Two steered wheels hang from this cross-beam, which rocks ±3° on a central pivot at the robot's rear. Datum: beam middle and underside; first number along the robot, second across.

- Pivot block below, 56 x 80 mm: M5 screws at (±18, ±31).
- Two steering housings below, axes at (0, ±170). M5 at (±36, ±132), (±20, ±58); 5 mm dowels at (±31, ±100).
- Close their greased chambers: radius 42 at 170, 23.5 at 112.25, 23 at 80 from the middle.
- Openings: a 32 mm nut and cable at ±170; a 9 mm turning magnet holder at ±112.25.
- On top: M3 pillars at (0, ±100.25), (0, ±124.25); M6 stop pillars at (0, ±85), 7 mm studs.
- Worst load, one wheel, 133 mm below: 2 kN up, 1.1 kN back.
- Room: 32 mm fore and aft near the middle, 52 elsewhere; 235 to each side.
- 400 a year.

Nearly all the interfaces are holes in one plane, so a flat plate can be beam and chamber lid at once. I laser-cut it from S355 and drill, ream and tap the small holes from the top in one jig.

The room near the middle allows a waist of 60 mm. A wheel's 2 kN acts 130 mm outside the pivot block: 260,000 N mm / 1,440 mm³ gives 181 MPa at 12 mm thickness. Twist and the backward blow raise that to an estimated 260, against a yield of 355. At 10 mm, bending alone would already give 260.

Towards each end the plate widens to 92 mm, to cover the large gear chamber, and ends in a round.

The threads for the pillars lie over the greased chambers. They are blind, 7.5 mm deep, so no grease comes up through them. The holes over the nut and the magnet holder are 38 and 12 mm. Zinc plating keeps off rust.

The part in build123d (millimetres):

```python
"""Axle beam. The swinging rear beam. A sill's blow of 2 kN up and 1.1 kN back gives 260 MPa in its waist.
Drawn about the beam's middle, but with z = 0 on the floor: the underside lies at z = 196."""

from build123d import *

AXLE_Y = 170
BEAM_UNDER = 196
BEAM_T = 12
BEAM_WAIST = 30
BEAM_TOP = BEAM_UNDER + BEAM_T
HOUSING_R = 46
HOUSING_WAIST = 45
HOUSING_TAIL = 120
MODULE = 1.5
GEAR_TEETH = 51
IDLER_TEETH = 26
IDLER_Y = MODULE * (GEAR_TEETH + IDLER_TEETH) / 2
HOUSING_SCREWS = ((-36, 38), (36, 38), (-20, 112), (20, 112))
HOUSING_DOWELS = ((-31, 70), (31, 70))
ENCODER_PITCH = 24
GROMMETS = ((-175, 214), (-100, 214), (0, 202), (100, 214), (175, 214))
LUG_Y = (GROMMETS[-2][0] + GROMMETS[-1][0]) / 2
LUG_W = 35
BEAM_SCREW_Y = 31
BEAM_SCREWS = [(x, y) for x in (-18, 18) for y in (-BEAM_SCREW_Y, BEAM_SCREW_Y)]
BUFFER_Y = 85


def outline(points):
    """A face through corners (u, v) or (u, v, radius)."""
    with BuildSketch() as sketch:
        with BuildLine():
            Polyline(*[p[:2] for p in points], close=True)
        make_face()
        for u, v, radius in (p for p in points if len(p) == 3):
            fillet(sketch.vertices().sort_by_distance((u, v, 0))[0], radius)
    return sketch.sketch


def turned(profile):
    """A solid of revolution about z from corners (r, z)."""
    with BuildPart() as body:
        with BuildSketch(Plane.XZ):
            add(outline(profile))
        revolve(axis=Axis.Z)
    return body.part


def spots(places, points):
    """Where points drawn in a local plan lie in the plan of the whole."""
    return [tuple((place * Pos(*p)).position)[:2] for place in places for p in points]


JIG_THREAD, JIG_DRILLED = 7.5, 9  # blind threads for the pillars


def blind_thread(d, core, thread, drilled, tip=0.18):
    """A tapped blind hole down from z = 0, with its drill point: 0.18 of the core for the mill's drills, 0.3 for the jig's."""
    return turned([(0, 0), (d / 2, 0), (d / 2, -thread), (core / 2, -thread), (core / 2, -drilled), (0, -drilled - tip * core)])


MODULE_SEATS = [Location((0, -AXLE_Y, 0)), Location((0, AXLE_Y, 0), 180)]
ENCODER_POSTS = [(0, IDLER_Y + side * ENCODER_PITCH / 2) for side in (-1, 1)]


def beam_plate(reach=0):
    """Carries two steering modules and closes their gear chambers. reach: how far its two lugs stand out, if it has them."""
    end, waist = (HOUSING_R, AXLE_Y + HOUSING_R, HOUSING_R - 1), (BEAM_WAIST, AXLE_Y - HOUSING_TAIL, 20)
    outer, inner = LUG_Y + LUG_W / 2, LUG_Y - LUG_W / 2
    plain = [end, (HOUSING_R, AXLE_Y - HOUSING_WAIST, 20), waist]
    lugged = [end, (HOUSING_R, outer, 6), (reach, outer), (reach, inner), (HOUSING_R - 1, inner, 6), waist]
    right, left = ([*[(x, -y, *r) for x, y, *r in half], *half[::-1]] for half in (lugged if reach else plain, plain))
    with BuildPart() as beam:
        with BuildSketch(Plane.XY.offset(BEAM_UNDER)):
            add(outline([*right, *[(-x, *rest) for x, *rest in left[::-1]]]))
            for points, d in (([(0, 0)], 38), ([(0, IDLER_Y)], 12), (HOUSING_SCREWS, 5.5), (HOUSING_DOWELS, 5.1)):
                with Locations(*spots(MODULE_SEATS, points)):
                    Circle(d / 2, mode=Mode.SUBTRACT)
            with Locations(*BEAM_SCREWS):
                Circle(2.75, mode=Mode.SUBTRACT)
        extrude(amount=BEAM_T, dir=(0, 0, 1))
        add([Pos(x, y, BEAM_TOP) * blind_thread(3, 2.5, JIG_THREAD, JIG_DRILLED, 0.3) for x, y in spots(MODULE_SEATS, ENCODER_POSTS)],
            mode=Mode.SUBTRACT)
    return beam.part


with BuildPart() as beam:
    add(beam_plate())
    add([Pos(0, y, BEAM_TOP) * blind_thread(6, 5, JIG_THREAD, JIG_DRILLED, 0.3) for y in (-BUFFER_Y, BUFFER_Y)], mode=Mode.SUBTRACT)

result = beam.part
```
